- Job: keep a robot's moving wires off the steel tube through which they pass its base axis.
- The tube stands upright: bore 48, length 133, both mouths flared by 1.5 mm, top face 53 mm across at its outer edge. Heights are from its lower end. Outside, the tube is 55 mm across; a seal comes down over its top end and runs on it between 118 and 126 mm.
- The wires lie in a loop below, bend up into the tube and fan out above it. They twist and rub as the robot turns 165° each way, all day.
- They need at least 40 mm clear.
- It goes in from above by hand press and must neither turn nor climb.
- Light grease, 5 to 45 °C.
- Yearly need: 400.

Wires that rub for years want a smooth, slippery wall and no sharp edge. I choose acetal, turned from tube. The bore is 43 mm, which leaves a wall of 2.4 mm and beats the 40 mm asked.

A press fit over the whole 133 mm would be hard to push home. Most of the outside is therefore 47.8 mm and slides freely, and only the top 20 mm is 48.08 mm, of which 18.5 mm grips below the tube's flared mouth. A collar 53 mm across and 3 mm high lands on the tube's end and sets the depth.

By its press alone, the liner would not stay put. Acetal shrinks about 0.0001 per kelvin more than steel, so from 20 down to 5 °C the press of 0.08 mm loses 0.07 mm, and creep on warm days takes the rest. A tighter press would creep too. So a screw locks it, both ways: an M3 x 4 dog-point grub screw through the tube's wall at 128 mm, above the seal, set in threadlocker, its outer end 0.2 mm below the surface. The wall is 3.5 mm thick, so the point, at least 0.75 mm long, reaches 0.7 mm into a blind hole in the liner. That hole is 2.2 mm wide and 1.2 mm deep, and leaves 1.3 mm of plastic toward the wires. It is drilled through the screw's thread, with a flat-ended drill and a stop, once the liner is home and before the seal comes down over the tube.

I ask the tube's designer for the thread: M3 right through the wall at 128 mm, free of burrs inside, its outer edge rounded for the seal to pass.

The lower end stands 2 mm out of the steel, so wires that come in from the side meet plastic there too. Both edges of the bore are rounded to 2 mm, which at the lower end is nearly the full wall.

The model, in build123d:

```python
"""J1 liner. Keeps the harness off the steel of the J1 sleeve"""

from build123d import *

UP = Vector(0, 0, 1)
FRONT = Vector(1, 0, 0)
LEFT = Vector(0, 1, 0)


def facing(at, out):
    """The plane at a point whose normal is out."""
    across = LEFT if abs(out.X) > 0.9 else FRONT
    return Plane(Vector(at), x_dir=across - out * across.dot(out), z_dir=out)


J1_LINER_OUTSIDE = [(23.9, -2), (23.9, 112), (24.04, 113), (24.04, 133), (26.5, 133), (26.5, 136)]
J1_LINER_BORE, CABLE_LIP = 43, 2  # the lip is the round of each edge that a cable runs over
LOCK_D, LOCK_DEPTH, LOCK_Z = 2.2, 1.2, 128  # for the point of the sleeve's M3 lock screw; drilled through its thread once the liner is home


def outline(points, plane=Plane.XY):
    """A polygon; a third number rounds that corner."""
    area = sum(a[0] * b[1] - b[0] * a[1] for a, b in zip(points, points[1:] + points[:1]))
    with BuildSketch(plane) as sketch:
        Polygon(*[p[:2] for p in (points if area > 0 else points[::-1])], align=None)
        for x, y, radius in (p for p in points if len(p) > 2):
            fillet(sketch.vertices().sort_by_distance((x, y, 0))[0], radius)
    return sketch.sketch


def turned(profile, at=(0, 0, 0), out=UP, mode=Mode.ADD):
    """Revolves (radius, height) points about the line through at along out."""
    plane = facing(at, out)
    revolve(outline(profile, Plane(plane.origin, x_dir=plane.x_dir, z_dir=-plane.y_dir)), Axis(at, out), mode=mode)


with BuildPart() as liner:
    turned(J1_LINER_OUTSIDE + [(J1_LINER_BORE / 2, J1_LINER_OUTSIDE[k][1], CABLE_LIP) for k in (-1, 0)])
    r = J1_LINER_OUTSIDE[3][0]  # where the liner grips
    turned([(0, r - LOCK_DEPTH), (LOCK_D / 2, r - LOCK_DEPTH), (LOCK_D / 2, r + 1), (0, r + 1)], UP * LOCK_Z, FRONT, Mode.SUBTRACT)

result = liner.part
```
